- Closes the front of a servo motor, bolts it to the machine, and carries the front bearing and shaft seal. Stations run rearward from the mounting face.
- Machine: 70 H7 recess, 4 mm deep; four M6 screws on a 90 mm circle at 45°; 80 mm square outline.
- Aluminium housing: face at 8 mm, bore 73 JS7; a 2 mm dowel stands out 3.5 mm at (-37.4, -13).
- Four M4 tie screws on an 82 mm circle, from 31.5°; their heads, 7 mm across and 4 high, must lie below the mounting face.
- Steel bearing 20 x 47 x 14, front at 8 mm, located both ways: 475 N radial, up to 218 N forward.
- Seal 20 x 34 x 5, on a shaft track from -2.6 to 6.7 mm.
- Shaft circlip from 6.8 to 8 mm, 27 mm across: it turns with the shaft, and is fitted from the front before the seal.
- Live coils slope from 28.9 mm at radius 24 to 26.5 mm at radius 32.7; keep 3 mm of air.
- IP65, 100 °C; 20,000 a year.

One piece has to line up the recess, seal, bearing and housing, so it is an A380 die casting with those seats turned.

The pilot is 69.985 mm and 3 mm high. The rear spigot is 72.985 mm, with an O-ring groove. Four pockets in the pilot's face and a hollow back leave a 3 mm web, and further pockets ahead of the bearing keep the walls even. Ribs tie the hub to the rim.

The bearing is pressed in by 0.012 mm against a shoulder, with a circlip groove behind it. At 100 °C the seat grows 47 x 11e-6 x 80 = 0.041 mm more than the ring, which leaves 0.029 mm of play. A second groove, 2 mm wide and 1.2 deep, takes an O-ring against creep.

The hub ends at 25.3 mm, and a 2 mm bevel keeps it 3 mm from the coils. Counterbores 4.3 mm deep sink the tie screws' heads by 0.3 mm and leave 3.7 mm of flange under them.

The model, in CadQuery:

```python
"""Front shield. One casting: the pilot's face and its pockets are painted black, the flange is left bright."""

import math
import cadquery as cq

FRAME = 80
FLANGE_T = 8
FLANGE_R = 7
PILOT_D = 70
PILOT_H = 3
PILOT_FIT = 0.015  # the middle of h7
MOUNT_PCD = 90
MOUNT_D = 6.5
POCKET_R = (19.2, 31.3)
POCKET_RIB = 6
POCKET_DEPTH = 3
TIE_PCD = 82
TIE_ANGLE = 31.5
TIE_HOLE = 4.5
TIE_SINK_D = 7.6
TIE_SINK = 4.3
EDGE = 0.4  # broken edges and lead-ins
SLIP = 0.07  # H8/f7: the default gap in spigot(); this part uses SHIELD_FIT instead
SHIELD_FIT = 0.015  # as H7/js7: the shields' spigots, which centre the rotor, are this much under their bores
STOCK = 0.5  # left on cast faces that are turned
DRAFT = 1.5  # outside faces of castings
CORE_DRAFT = 3  # inside faces of castings
ROOT_R = 0.6  # at the roots of cast ribs and bosses
SPIGOT_L = 5
ORING_GROOVE = (2, 1.2)  # width and depth, for 20% squeeze
ORING_LAND = 1.2  # from the seat face to the groove
FRONT_BORE = 73
DOWEL_PLACE = (-37.4, -13)
DOWEL_SUNK = 4.5
DOWEL_HOLE = 2.2  # in the shields
SEAL = (20, 34, 5)  # bore, outside, width
SEAL_AT = 1
FRONT_BEARING = (20, 47, 14, 28.6)  # 6204 C3: bore, outside, width, over the inner ring
FRONT_BEARING_AT = 8
FRONT_FIT = 0.012  # M6: the bore is this much under the bearing
BORE_CLIP = dict(t=1.75, lug=6.4, b=4.4, hole=2.5, gap=7.3, groove=49.5, slot=1.85)  # DIN 472 47 x 1.75
BORE_CLIP_AT = FRONT_BEARING_AT + FRONT_BEARING[2]
FRONT_WEB = 3
FRONT_RIM_D = 67
FRONT_HUB_D = 56.4
FRONT_HUB_END = 25.3
FRONT_HUB_BEVEL = 2  # keeps 3 of air between hub and coils
THROAT_D = 30  # between seal and bearing
SHOULDER_D = 41  # the bearing's outer ring seats outside this
SHOULDER_H = 0.5
CAST_RIB = 2.5
CORING_R = (18.8, 21.7)  # pockets in front of the bearing keep the walls even


def level(z):
    return cq.Workplane("XY", origin=(0, 0, z))


def half_section(*points):
    """Half of a turned section, from (radius, z) corners."""
    return cq.Workplane("XZ").polyline(points).close()


def rims(part, z):
    return part.edges().filter(lambda e: abs(e.Center().z - z) < 0.001)


def spigot(bore, seat, way, under=SLIP):
    """A turned spigot with its O-ring groove, from the tip to the seat face; way is +1 if it points to the rear."""
    r, (width, depth) = (bore - under) / 2, ORING_GROOVE
    steps = [(r - EDGE, SPIGOT_L), (r, SPIGOT_L - EDGE), (r, ORING_LAND + width), (bore / 2 - depth, ORING_LAND + width), (bore / 2 - depth, ORING_LAND), (r, ORING_LAND), (r, 0)]
    return [(x, seat + way * z) for x, z in steps]


def creep_groove(bearing, station):
    """For the O-ring that keeps a bearing's outer ring from creeping round when the warm seat has let go of it."""
    width, depth = ORING_GROOVE
    return station + (bearing[2] - width) / 2, width, bearing[1] + 2 * depth


def pocket_outline(radii, rib, bars, corner):
    """A ring of pockets, parted by bars that run right across; the first bar lies along x."""
    pockets = cq.Sketch().circle(radii[1]).circle(radii[0], mode="s")
    for i in range(bars):
        pockets = pockets.rect(FRAME, rib, angle=i * 180 / bars, mode="s")
    return pockets.vertices().fillet(corner).reset()


def front_shield_casting():
    """Flange, pilot, spigot and bearing hub in one die casting, with stock on what is turned."""
    back, bearing_floor, seal_floor = FLANGE_T + STOCK, FRONT_BEARING_AT + STOCK, SEAL_AT + SEAL[2] - STOCK
    hub_tip = FRONT_HUB_D / 2 - (FRONT_HUB_END - FRONT_HUB_BEVEL - FRONT_WEB) * math.tan(math.radians(DRAFT))

    flange = cq.Sketch().rect(FRAME, FRAME).vertices().fillet(FLANGE_R).reset()
    casting = level(back).placeSketch(flange).extrude(-(back + STOCK), taper=1)
    casting = rims(casting, -STOCK).chamfer(STOCK + EDGE)
    casting = (
        casting
        .union(level(-STOCK).circle(PILOT_D / 2 + STOCK).extrude(STOCK - PILOT_H, taper=CORE_DRAFT))
        .union(level(back).circle(FRONT_BORE / 2 + STOCK).extrude(SPIGOT_L - STOCK, taper=2))
        .cut(level(FLANGE_T + SPIGOT_L).circle(FRONT_RIM_D / 2).extrude(FRONT_WEB - FLANGE_T - SPIGOT_L, taper=CORE_DRAFT))
        .union(half_section((0, FRONT_WEB), (FRONT_HUB_D / 2, FRONT_WEB), (hub_tip, FRONT_HUB_END - FRONT_HUB_BEVEL), (hub_tip - FRONT_HUB_BEVEL, FRONT_HUB_END), (0, FRONT_HUB_END)).revolve())
    )
    casting = rims(casting, FRONT_WEB).fillet(1)

    # ribs tie the hub to the rim
    ribs = (
        level(FRONT_WEB)
        .polarArray((FRONT_HUB_D + FRONT_RIM_D) / 4, 22.5, 360, 8)
        .rect(8, CAST_RIB + 0.5)
        .extrude(FLANGE_T, taper=CORE_DRAFT)
    )
    casting = casting.union(ribs)
    # the feet of the ribs run on up the walls; the arcs are where their tops meet hub and rim
    feet = rims(casting, FRONT_WEB).edges("%LINE").vals()
    tops = rims(casting, FRONT_WEB + FLANGE_T).edges("%CIRCLE").vals()
    casting = casting.newObject(feet + tops).fillet(ROOT_R)

    casting = casting.cut(level(FRONT_HUB_END).circle(FRONT_BEARING[1] / 2 - 0.25).extrude(bearing_floor - FRONT_HUB_END, taper=2.2))
    casting = rims(casting, bearing_floor).filter(lambda e: e.IsClosed()).sort(lambda e: e.Length())[0].fillet(0.6)

    coring = pocket_outline(CORING_R, CAST_RIB, 6, 1)
    casting = casting.cut(level(bearing_floor).placeSketch(coring).extrude(FRONT_WEB - bearing_floor, taper=4.5))
    casting = (
        rims(casting, FRONT_WEB)
        .filter(lambda e: math.hypot(e.Center().x, e.Center().y) < CORING_R[1] and not e.IsClosed())
        .fillet(ROOT_R)
    )

    casting = (
        casting
        .cut(level(-PILOT_H).circle(SEAL[1] / 2 - 0.25).extrude(PILOT_H + seal_floor, taper=CORE_DRAFT))
        .cut(level(bearing_floor).circle(THROAT_D / 2 - 0.25).extrude(seal_floor - bearing_floor, taper=5))
    )

    pockets = level(-PILOT_H).placeSketch(pocket_outline(POCKET_R, POCKET_RIB, 2, 2)).extrude(POCKET_DEPTH, taper=10)
    casting = casting.cut(pockets.rotate((0, 0, 0), (0, 0, 1), 45))
    casting = rims(casting, POCKET_DEPTH - PILOT_H).fillet(0.8)
    casting = rims(casting, -PILOT_H).filter(lambda e: not e.IsClosed()).fillet(EDGE)

    # cored leads for the drills
    return (
        casting
        .cut(level(-STOCK).polarArray(MOUNT_PCD / 2, 45, 360, 4).circle(MOUNT_D / 2 - 0.25).extrude(back + STOCK, taper=CORE_DRAFT))
        .cut(level(-STOCK).polarArray(TIE_PCD / 2, TIE_ANGLE, 360, 4).circle(TIE_HOLE / 2 - 0.25).extrude(back + STOCK, taper=CORE_DRAFT))
        .cut(level(-STOCK).polarArray(TIE_PCD / 2, TIE_ANGLE, 360, 4).circle(TIE_SINK_D / 2 - 0.25).extrude(TIE_SINK, taper=5))
    )


def pilot_profile():
    r = (PILOT_D - PILOT_FIT) / 2
    return [(r - EDGE, -PILOT_H), (r, EDGE - PILOT_H), (r, 0)]


def seal_seat():
    return [(SEAL[1] / 2 + EDGE, -PILOT_H), (SEAL[1] / 2, 2 * EDGE - PILOT_H), (SEAL[1] / 2, SEAL_AT + SEAL[2]), (THROAT_D / 2, SEAL_AT + SEAL[2])]


def front_bearing_seat():
    r, floor = (FRONT_BEARING[1] - FRONT_FIT) / 2, FRONT_BEARING_AT - SHOULDER_H
    return [(r + EDGE, FRONT_HUB_END), (r, FRONT_HUB_END - EDGE), (r, FRONT_BEARING_AT), (SHOULDER_D / 2, FRONT_BEARING_AT), (SHOULDER_D / 2, floor), (THROAT_D / 2, floor)]


FRONT_GROOVES = [(BORE_CLIP_AT, BORE_CLIP["slot"], BORE_CLIP["groove"]), creep_groove(FRONT_BEARING, FRONT_BEARING_AT)]

shield = (
    front_shield_casting()
    .cut(half_section(*pilot_profile(), (FRAME, 0), (FRAME, -PILOT_H)).revolve())
    .cut(half_section(*spigot(FRONT_BORE, FLANGE_T, 1, SHIELD_FIT), (FRAME, FLANGE_T), (FRAME, FLANGE_T + SPIGOT_L)).revolve())
    .cut(half_section((0, -PILOT_H), *seal_seat(), *front_bearing_seat()[::-1], (0, FRONT_HUB_END)).revolve())
)
for station, width, d in FRONT_GROOVES:
    shield = shield.cut(level(station).circle(d / 2).extrude(width))
shield = (
    shield
    .cut(level(FLANGE_T).pushPoints([DOWEL_PLACE]).circle(DOWEL_HOLE / 2).extrude(-DOWEL_SUNK))
    .cut(level(0).polarArray(MOUNT_PCD / 2, 45, 360, 4).circle(MOUNT_D / 2).extrude(FLANGE_T))
    .cut(level(0).polarArray(TIE_PCD / 2, TIE_ANGLE, 360, 4).circle(TIE_HOLE / 2).extrude(FLANGE_T))
    .cut(level(0).polarArray(TIE_PCD / 2, TIE_ANGLE, 360, 4).circle(TIE_SINK_D / 2).extrude(TIE_SINK))
)

result = shield
```
